Raising this lever by 90° turns three bypass blades in a meter socket, so that the meter can be changed without a break in supply. Datum: the shaft's axis, with x = 0 at the meter's centre.
- Bearings: 12.2 holes in 1.5 mm plates at x ±79.5. The shaft goes in from the right; a push-on cap for a 12 mm shaft holds its left end.
- Rotors: 20 long, at x −56.2, 8.6 and 56.2. Bores are 12.1 with two flats 8.1 apart, which slope 20° forward going down when the lever is down.
- Handle: hangs between x 105 and 161.
- Cover: rear face 71.5 ahead of the axis. It must close over the lowered handle and be blocked by the raised one.
- Turning takes 12 N·m greased and about 23 N·m dry (estimates), with at most 150 N by hand.
- 20,000 a year.

Shaft and handle are one 12 mm rod of C45 steel, so no joint has to carry the torque. It is bent once, to 18 mm on the centreline or 1.5 diameters.

The handle is 175 mm long. Gripped 160 mm out, it needs 75 N greased and 144 N dry; 25 mm less would take the dry force to 170 N. Down, it leans 20° forward and stays about 7 mm behind the cover. Raised, it reaches 175 × cos 20° = 164 mm forward, far past the cover, which then cannot go on.

Two milled flats, 8 mm apart and parallel to the handle, key the rotors. They run out to the left end so that all three slide on, and stop at x 66.7, so the shaft is fully round in the right bearing.

A hand pushing 150 N against a stop gives 26 N·m. In the flatted part, taken as 8 × 11 mm, that is 26,000/(0.226 × 11 × 8²) = 163 MPa in shear. Tempering to 24 HRC leaves ample margin. Chamfers of 2.5 mm lead the shaft in, and zinc protects it.

The model, in OpenSCAD:

```openscad
// Bypass lever. The shaft lies along x with its flats level, the handle toward -y.

$fn = 96;

SIDES = [-1, 1];
ROW = 36.5;
UPRIGHT_X = 21.4;
SHAFT_D = 12;
FLATS = 8;
SHAFT_LEAD = 2.5;
HANDLE_X = 122;
HANDLE_L = 175;
HANDLE_R = 18;
BYPASS_T = 3.42;
ROTOR_L = 20;
BYPASS_X = ROW + UPRIGHT_X - BYPASS_T / 2;  // at the right pole
SUPPORT_X = 79.5;
SHAFT_END = -SUPPORT_X - 7.5;
FLAT_END = BYPASS_X + ROTOR_L / 2 + 0.5;
eps = 0.01;

// Round bar up along z, chamfered at its foot
module bar(length) {
    r = SHAFT_D / 2;
    rotate_extrude()
        polygon([[0, 0], [r - SHAFT_LEAD, 0], [r, SHAFT_LEAD], [r, length], [0, length]]);
}

module bend() {
    rotate_extrude(angle = 90)
        translate([HANDLE_R, 0])
            circle(d = SHAFT_D);
}

module lever() {
    difference() {
        union() {
            translate([SHAFT_END, 0, 0])
                rotate([0, 90, 0])
                    bar(HANDLE_X - HANDLE_R - SHAFT_END + eps);
            translate([HANDLE_X - HANDLE_R, -HANDLE_R, 0])
                bend();
            translate([HANDLE_X, -HANDLE_L, 0])
                rotate([-90, 0, 0])
                    bar(HANDLE_L - HANDLE_R + eps);
        }
        // flats
        for (s = SIDES)
            translate([SHAFT_END - eps, -SHAFT_D / 2, s * (FLATS + SHAFT_D) / 2 - SHAFT_D / 2])
                cube([FLAT_END - SHAFT_END + eps, SHAFT_D, SHAFT_D]);
    }
}

lever();
```
